Inside a robot's chest, one bracket has to place two angle sensors, a loudspeaker and a light, and steady the body shells.

Datum: neck axis at the underside of the neck plate; x left, y rearward.
- It hangs from four 2.9 tapping screws at (±30, ±20).
- The shoulder axis runs along x, 59 below. Magnets on it end at x ±48.5. Each sensor reads 1 mm from its magnet through a 3 mm flange, with screws 30 apart along y.
- Shoulder gears turn beyond x ±52.
- Loudspeaker facing rearward, 59 below: 48 mm cut-out, screws on a 42 mm square.
- Rear hatch: two tapping screws at x ±37, 59 below, their heads seated at y 86. They pass through the rear shell, which lies under the hatch.
- Front shell: one M4 screw, often undone, 112 below, about 105 ahead.
- A self-adhesive light bar, 12 mm high, faces forward.
- Cables pass down through the middle.

Indoors, light loads, 20 a year.

The sensors need the tightest placing, so everything grows from a stiff box between the two shoulders. It is sintered in PA12: posts and bosses point in five directions, which would ask for a complicated mould.

The box is 80 mm wide and 110 deep, open above and below for the cables. Its side walls are 4 mm thick. Short 7 mm posts on them end at x ±44.5, which puts each 3 mm flange exactly 1 mm from its magnet.

The rear wall is 6 mm thick, enough for the speaker's screws. Beside the speaker, two 13 mm bosses run back to the inside of the rear shell, where the hatch's screws reach them. At the front, an 18 mm wide rib reaches down to a 12 mm boss for the shell's screw. That boss takes a brass insert, since the screw is undone often.

Four pads inside the side walls give the hanging screws 10 mm of depth.

The model, in FreeCAD:

```python
"""Chest bridge. Hangs under the neck plate; holds the shoulder sensors, speaker and chest light, and steadies the torso shells.

The origin is on the floor under the robot, z up: the brief's datum lies at (0, 15, 1247) here."""

import math
import FreeCAD as App
import Part
from FreeCAD import Vector

SPINE_Y = 15  # shoulder axis and neck axis stand this far behind the origin
SHOULDER_Z = 1188
SHELL_WALL = 2.5


def centred(mid, *rows):
    """Rows of a skin that is symmetric about x = 0, from (z, half width, front, back, fullness)."""
    return tuple((z, -half, half, front, back, mid, n) for z, half, front, back, n in rows)


TORSO = centred(SPINE_Y, (845, 142, -95, 111, 2.4), (890, 138, -93, 108, 2.4), (940, 130, -89, 101, 2.4), (995, 124, -87, 96.5, 2.4), (1045, 127, -91, 99, 2.5),
                (1095, 135, -94, 102.5, 2.7), (1125, 142, -92, 103.5, 2.8), (1155, 155, -85, 103, 2.8), (1190, 164, -73, 99, 2.7), (1222, 160, -60, 93, 2.6),
                (1246, 143, -51, 86, 2.4), (1261, 112, -45, 79, 2.2), (1272, 78, -41, 73, 2), (1280, 56, -39, 69, 2), (1288, 44, -36, 65, 2), (1300, 36, -31, 60, 2))
PILOT = 2.3
NECK_PLATE_Z = 1247
HATCH_Z = 1188
HATCH_SCREW_X = 37
CHEST_SCREW_Z = 1135
SHAFT_D = 12
BEARING_W = 8
SHAFT_SEAT = SHAFT_D + 0.01
SHAFT_SLIDE = SHAFT_D - 0.03
HOUSING_L = 50
GEAR_END = 24
YOKE_X = 76
ARM_PLATE_X = 196
ARM_PLATE_T = 6
SQUARE_Z = YOKE_X - ARM_PLATE_X
SHOULDER_SHAFT = (SQUARE_Z - ARM_PLATE_T + 0.5, (16, SQUARE_Z), (20, -HOUSING_L - 2), (16, -HOUSING_L), (SHAFT_SEAT, BEARING_W - HOUSING_L), (SHAFT_SLIDE, GEAR_END + 3.5))
SENSOR_PITCH = 30
COLLAR_SCREWS = [(x, y) for x in (-30, 30) for y in (-20, 20)]
BRIDGE_X, BRIDGE_FRONT, BRIDGE_BACK = 40, -42, 68
SENSOR_X = YOKE_X - SHOULDER_SHAFT[-1][1] - 1  # an angle sensor reads through its flange's face, 1 from the magnet
SPEAKER_PITCH = 42  # between the screw holes, both ways
X, Y, Z = Vector(1, 0, 0), Vector(0, 1, 0), Vector(0, 0, 1)
FAR = 2000


def stations(rows):
    """How far along the skin each row lies, from 0 to 1, and the rate at which its sizes change there."""
    steps = [math.hypot(b[0] - a[0], max(abs(v - u) for u, v in zip(a[1:5], b[1:5]))) for a, b in zip(rows, rows[1:])]
    total = sum(steps)
    steps = [h / total for h in steps]
    rates = [[(v - u) / h for u, v in zip(a, b)] for a, b, h in zip(rows, rows[1:], steps)]
    inner = [[(p * k + q * h) / (h + k) if p * q else 0 for p, q in zip(a, b)] for a, b, h, k in zip(rates, rates[1:], steps, steps[1:])]
    run = [0]
    for h in steps:
        run.append(run[-1] + h)
    return run, [rates[0], *inner, rates[-1]]


def row_at(rows, s):
    run, slopes = stations(rows)
    k = min(max(sum(r <= s for r in run) - 1, 0), len(rows) - 2)
    h = run[k + 1] - run[k]
    t = (s - run[k]) / h
    return [(1 + 2 * t) * (1 - t) ** 2 * a + t * (1 - t) ** 2 * h * p + t * t * (3 - 2 * t) * b + t * t * (t - 1) * h * q
            for a, b, p, q in zip(rows[k], rows[k + 1], slopes[k], slopes[k + 1])]


def skin_point(rows, s, angle):
    z, x0, x1, y0, y1, mid, n = row_at(rows, s)
    c, d = math.cos(math.radians(angle)), math.sin(math.radians(angle))
    r = (abs(c) ** n + abs(d) ** n) ** (-1 / n)
    return Vector((x0 + x1) / 2 + (x1 - x0) / 2 * r * c, mid + (y1 - mid if d > 0 else mid - y0) * r * d, z)


def skin_normal(rows, s, angle):
    around = skin_point(rows, s, angle + 0.5) - skin_point(rows, s, angle - 0.5)
    normal = around.cross(skin_point(rows, s + 0.002, angle) - skin_point(rows, s - 0.002, angle))
    normal.normalize()
    return normal


def station_at(rows, z):
    low, high = 0, 1
    for _ in range(30):
        s = (low + high) / 2
        low, high = (s, high) if row_at(rows, s)[0] < z else (low, s)
    return s


def on_skin(rows, z, angle):
    """The point at that height and angle round the skin, and the outward normal there."""
    s = station_at(rows, z)
    return skin_point(rows, s, angle), skin_normal(rows, s, angle)


def skin_rings(rows, inset, sections=48, around=32):
    """Rings of points on the skin, moved inward by inset."""
    for i in range(sections + 1):
        s, points = i / sections, []
        for k in range(around):
            angle = 360 * k / around
            step = skin_normal(rows, s, angle) * inset
            points.append(skin_point(rows, s, angle) - step)
        if i in (0, sections):
            level = sum(p.z for p in points) / around
            points = [Vector(p.x, p.y, level) for p in points]
        yield points


def body(rows, inset=0.0):
    """The smooth solid through the rows."""
    wires = []
    for ring in skin_rings(rows, inset):
        curve = Part.BSplineCurve()
        curve.interpolate(Points=ring, PeriodicFlag=True, Parameters=[float(k) for k in range(len(ring) + 1)])
        wires.append(Part.Wire([curve.toShape()]))
    return Part.makeLoft(wires, True, False, False, 8)


def block(x0, x1, y0, y1, z0, z1):
    return Part.makeBox(abs(x1 - x0), abs(y1 - y0), abs(z1 - z0), Vector(min(x0, x1), min(y0, y1), min(z0, z1)))


def rod(start, way, d, length):
    return Part.makeCylinder(d / 2, length, Vector(*start), way)


def four(x, y, about=0):
    return [(i * x, about + k * y) for i in (1, -1) for k in (1, -1)]


CHEST_SPOT, CHEST_NORMAL = on_skin(TORSO, CHEST_SCREW_Z, -90)
HATCH_Y = round(on_skin(TORSO, HATCH_Z, 90)[0].y) + 2  # seat of its screws

low = SHOULDER_Z - 30
posts = [rod((s * HATCH_SCREW_X, BRIDGE_BACK - 6, HATCH_Z), Y, 13, 60) for s in (1, -1)]
posts.append(rod(CHEST_SPOT, -CHEST_NORMAL, 12, 54))
skin = body(TORSO, SHELL_WALL + 0.15)
posts = [post.common(skin) for post in posts]

outline = [(BRIDGE_FRONT, low), (BRIDGE_BACK, low), (BRIDGE_BACK, SHOULDER_Z + 30), (SPINE_Y + 27, NECK_PLATE_Z), (SPINE_Y - 27, NECK_PLATE_Z),
           (BRIDGE_FRONT, SHOULDER_Z + 20)]
profile = Part.makePolygon([Vector(-BRIDGE_X, y, z) for y, z in outline + outline[:1]])
bridge = Part.Face(profile).extrude(X * (2 * BRIDGE_X))
bridge = bridge.multiFuse(posts).removeSplitter()
bridge = bridge.cut(block(4 - BRIDGE_X, BRIDGE_X - 4, BRIDGE_FRONT + 3, BRIDGE_BACK - 6, low, FAR))

pads = [block(-9, 9, BRIDGE_FRONT, BRIDGE_FRONT + 7, CHEST_SCREW_Z - 20, SHOULDER_Z)]
pads += [block(x - math.copysign(5, x), math.copysign(BRIDGE_X, x), SPINE_Y + y - 5, SPINE_Y + y + 5, NECK_PLATE_Z - 10, NECK_PLATE_Z) for x, y in COLLAR_SCREWS]
pads += [rod((x, y, SHOULDER_Z), X * x, 7, SENSOR_X - 3 - BRIDGE_X) for x, y in four(BRIDGE_X, SENSOR_PITCH / 2, SPINE_Y)]
bridge = bridge.multiFuse(pads).removeSplitter()

holes = [rod((x, SPINE_Y + y, NECK_PLATE_Z), -Z, PILOT, 10) for x, y in COLLAR_SCREWS]
holes += [rod((-SENSOR_X, SPINE_Y + s * SENSOR_PITCH / 2, SHOULDER_Z), X, PILOT, 2 * SENSOR_X) for s in (1, -1)]
holes.append(rod((0, BRIDGE_BACK, HATCH_Z), -Y, 48, 6))
holes += [rod((x, BRIDGE_BACK, z), -Y, PILOT, 6) for x, z in four(SPEAKER_PITCH / 2, SPEAKER_PITCH / 2, HATCH_Z)]
holes += [rod((s * HATCH_SCREW_X, HATCH_Y, HATCH_Z), -Y, PILOT, 15) for s in (1, -1)]
holes.append(rod(CHEST_SPOT, -CHEST_NORMAL, 5, 11))

result = bridge.cut(holes).removeSplitter()
Part.show(result)
```
